A cutting head travels inside a sheet-metal box, and its cover-glass drawer and focus dial need daily access from the front. Design the main shell of the box's door, 150 a year.

Depth counts forwards from the box's front edge, height from its lower edge. The box is 238 wide and 532 high outside. Flat cheeks, 2 mm thick, will be welded to both ends of the shell and finish flush with the box; they carry the hinges and the catch. The head's knobs reach 8 forwards, between heights of −35 and 77, and should have at least 25 of free space for hoses and fingers.

The nozzle works 35 behind the front edge and as low as 128 below the box. An operator in front should see it when looking down at 50°. The door rides with the carriage at 0.7 g, keeps out dust and sparks, and stays open at the bottom.

Looking down at 50° limits how far forward the lower edge may stand. At 56 mm, the line from the nozzle passes at atan(128 / 91), about 55°. The shell's full depth of 96 mm carried straight down would allow only 44°. So the front is upright above and slopes back by 40 mm over its lowest 207 mm. Even at the lower edge the knobs keep some 46 mm of space.

The shell is one sheet, 234 wide to fit between the cheeks. It has a slight fold of 11° where the slope begins and a square one at the top, from where it runs back to 2 mm short of the box.

DC01 of 2 mm weighs about 2.3 kg here, and the two cheeks add 1.4 kg. At 0.7 g the whole door loads the hinges with only 26 N, besides its weight of 37 N. Laser cutting and two folds need no special tool. Powder coating follows once the cheeks are welded on.

The part in build123d (millimetres):

```python
"""Door. The box's front edge lies at y = -314 and its lower edge at z = 928; forwards is -Y."""

from build123d import *

SHEET = 2
BOX_X = 117
BOX_ZS = (928, 1460)
DOOR_SEAM, DOOR_FRONT, DOOR_CHIN, DOOR_CREASE = -315, -410, -370, 1135


def beside(path, distance):
    """The path shifted to its right."""
    ways = [(Vector(b) - Vector(a)).normalized() for a, b in zip(path, path[1:])]
    normals = [Vector(way.Y, -way.X) for way in ways]
    shifts = [(a + b) * (distance / (1 + a.dot(b))) for a, b in zip(normals[:1] + normals, normals + normals[-1:])]
    return [(u + shift.X, v + shift.Y) for (u, v), shift in zip(path, shifts)]


def folded(plane, width, t, path):
    """Sheet that lies to the right of the path, bent at each corner with an inside radius of one thickness."""
    other = beside(path, t)
    with BuildSketch(plane) as section:
        Polygon(*other, *path[::-1], align=None)
        for k in range(1, len(path) - 1):
            left = (Vector(path[k]) - Vector(path[k - 1])).cross(Vector(path[k + 1]) - Vector(path[k])).Z > 0
            for corner, radius in ((path[k], t), (other[k], 2 * t)) if left else ((other[k], t), (path[k], 2 * t)):
                fillet(section.vertices().sort_by_distance((*corner, 0))[0], radius)
    extrude(section.sketch, width, dir=plane.z_dir)


def door_outline():
    return [(DOOR_CHIN, BOX_ZS[0]), (DOOR_FRONT, DOOR_CREASE), (DOOR_FRONT, BOX_ZS[1]), (DOOR_SEAM - 1, BOX_ZS[1])]


with BuildPart() as part:
    folded(Plane.YZ.offset(-BOX_X), 2 * BOX_X, SHEET, door_outline())

result = part.part
```
